At the bottom of an upright tank for nitrogen tetroxide, a port must do two jobs. In flight it passes liquid from a pickup tube inside the tank to an engine; on the ground it lets the tank be filled and emptied completely. It is welded into a 26 mm hole at the pole of a 2 mm titanium shell. The pickup tube, 9.525 mm outside and 6.3 bore, arrives on the port's axis. The engine's line, of the same tube, leaves square to the axis; the fill line, 6.35 mm, leaves square to it too, 120 degrees clockwise from the engine's line as seen from below. All are titanium and welded. Pressure is 16 bar, and two ports are needed a year.

Two passages are needed, because the pickup tube draws from elsewhere in the tank and would leave liquid at the bottom. I turn a boss 34 across and 18 high from titanium grade 2, so that it welds to shell and tubes alike. A 25.9 spigot, 1.6 long, centres it in the hole, and its shoulder stops it. The feed runs along the axis and out of the side in a 7 mm bore, a little wider than the tube's own. The drain is a 3.2 mm hole 9.8 off the axis. It opens beside the pickup, practically at the tank's lowest point, and keeps 3.4 mm of metal to the pickup's socket. Each tube enters a socket 5 mm deep with less than 0.1 play, which holds it straight for welding. The side passages both lie 9 mm from the shoulder.

CAD program (CadQuery, mm):

```python
"""Oxidiser outlet. Two passages: the pickup's to the engine, and a drain by which the upright tank is filled and emptied.

Drawn upside down: the shoulder lies on z = 0, and +z points out of the tank, which is down in use."""

import math
import cadquery as cq

BOND = 0.1  # the spigot's play in the shell's hole, across
NARROW_SIDES = (0, 120, 240)
PORT_SPIGOT, PORT_LIP, PORT_D, PORT_H, PORT_OUT = 26, 1.6, 34, 18, 9
LINE_D = 6.35
LINE_SOCKET = 5
FEED_LINE_D = 9.525
FEED_LINE_BORE = 7
DRAIN_D = 3.2
DRAIN_OFF = 9.8


def polar(radius, angle):
    return radius * math.cos(math.radians(angle)), radius * math.sin(math.radians(angle))


def side(angle, reach, z=0):
    """An upright plane that looks outward at an angle; its y is the height."""
    return cq.Plane(origin=(*polar(reach, angle), z), xDir=(*polar(1, angle + 90), 0), normal=(*polar(1, angle), 0))


def socket_for(tube):
    return round(tube + 0.05, 1)


def port_blank(bore, mouth):
    """A boss for a tank's pole, with its shoulder on z = 0; a wider mouth takes a tube from inside the tank."""
    spigot, floor, top = (PORT_SPIGOT - BOND) / 2, LINE_SOCKET - PORT_LIP, PORT_OUT + bore / 2 + 0.5
    return (
        cq.Workplane("XZ")
        .polyline([
            (bore / 2, floor),
            (mouth / 2, floor),
            (mouth / 2, -PORT_LIP),
            (spigot - 0.4, -PORT_LIP),
            (spigot, -PORT_LIP + 0.4),
            (spigot, 0),
            (PORT_D / 2, 0),
            (PORT_D / 2, PORT_H - 1),
            (PORT_D / 2 - 1, PORT_H),
            (0, PORT_H),
            (0, top),
            (bore / 2, top),
        ])
        .close()
        .revolve(360, (0, 0, 0), (0, 1, 0))
    )


def side_outlet(angle, tube, bore, deep=PORT_D / 2):
    """A passage out of the port, and the socket for its tube."""
    plane = side(angle, PORT_D / 2, PORT_OUT)
    passage = cq.Workplane(plane).circle(bore / 2).extrude(-deep)
    socket = cq.Workplane(plane).circle(socket_for(tube) / 2).extrude(-LINE_SOCKET)
    return passage.union(socket)


DRAIN_TURN = 90 - (360 - NARROW_SIDES[2])  # the drain's direction: 120 degrees clockwise from the feed, which leaves at 90, as seen from +z

drain = (
    cq.Workplane("XY", origin=(*polar(DRAIN_OFF, DRAIN_TURN), -PORT_LIP))
    .circle(DRAIN_D / 2)
    .extrude(PORT_LIP + PORT_OUT + DRAIN_D / 2 + 0.5)
)

port = (
    port_blank(FEED_LINE_BORE, socket_for(FEED_LINE_D))
    .cut(side_outlet(90, FEED_LINE_D, FEED_LINE_BORE))
    .cut(side_outlet(DRAIN_TURN, LINE_D, DRAIN_D, PORT_D / 2 - DRAIN_OFF))
    .cut(drain)
)

result = port
```
